An extension spring lifts the shaft of a weld head when the power is off, and this part anchors the spring's fixed end. It stands on the flat floor of a pocket in a steel housing, where the metal is 19.8 mm thick. The spring's axis runs parallel to the floor, 23.5 mm above it, and pulls with 9.6 to 15.5 N, up to 16 N with the stop squashed. The eye is of 0.8 mm wire, 5.4 mm inside. The pocket's end wall is 4 mm behind the anchor point, and a sheet cover lies 29.5 mm above the floor. The spring is hooked on by hand through that side, and must not jump off at a full stroke every few seconds. 300 a year, at up to 93 °C.

The pull acts 23.5 mm above the floor, so bending at the foot decides the size. The post is 6 mm in diameter and screws into the floor with an M4 thread, its shoulder seated on the steel. If the 3.1 mm thread relief had to take all the bending, it would see 16 x 25 / 2.9 = 138 MPa at the relief's far end, under the roughly 210 MPa at which 303 stainless yields. The tight shoulder takes much of that.

At the top, a 5 mm head lets the 5.4 mm eye pass over. The wire then drops into a neck, 3 mm in diameter and 1.6 mm wide, and the pull keeps it there. The 6 mm shank below stops the eye from sliding down.

The post is 26.3 mm high, so 3.2 mm is left under the cover. It is turned from bar in one piece, with a screwdriver slot in the head.

The part in FreeCAD (millimetres):

```python
"""Fixed post."""

import FreeCAD as App
import Part
from FreeCAD import Vector

M4_D = 4
RELIEF_W, RELIEF_DEEP = 1.5, 0.45  # groove behind a turned thread
LEAD_IN = 0.5
POCKET_DEEP = 31
SLOT_W, SLOT_DEEP = 1, 1
SPRING_Z = 7.5
POST_D, POST_HEAD_D, POST_NECK_D, POST_NECK_W, POST_HEAD_T, POST_THREAD_L = 6, 5, 3, 1.6, 2, 6  # the eyes pass over the heads
FIXED_POST_REACH = POCKET_DEEP - SPRING_Z

reach = FIXED_POST_REACH

high = reach + POST_NECK_W / 2 + POST_HEAD_T
profile = [
    (0, high),
    (POST_HEAD_D / 2, high),
    (POST_HEAD_D / 2, reach + POST_NECK_W / 2),
    (POST_NECK_D / 2, reach + POST_NECK_W / 2),
    (POST_NECK_D / 2, reach - POST_NECK_W / 2),
    (POST_D / 2, reach - POST_NECK_W / 2),
    (POST_D / 2, 0),
    (M4_D / 2 - RELIEF_DEEP, 0),
    (M4_D / 2 - RELIEF_DEEP, -RELIEF_W),
    (M4_D / 2, -RELIEF_W),
    (M4_D / 2, -POST_THREAD_L + LEAD_IN),
    (M4_D / 2 - LEAD_IN, -POST_THREAD_L),
    (0, -POST_THREAD_L),
]
points = [Vector(x, 0, z) for x, z in profile]
face = Part.Face(Part.makePolygon(points + points[:1]))
post = face.revolve(Vector(0, 0, 0), Vector(0, 0, 1), 360)

slot = Part.makeBox(POST_D, SLOT_W, SLOT_DEEP, Vector(-POST_D / 2, -SLOT_W / 2, high - SLOT_DEEP))
post = post.cut(slot)

result = post
Part.show(result)
```
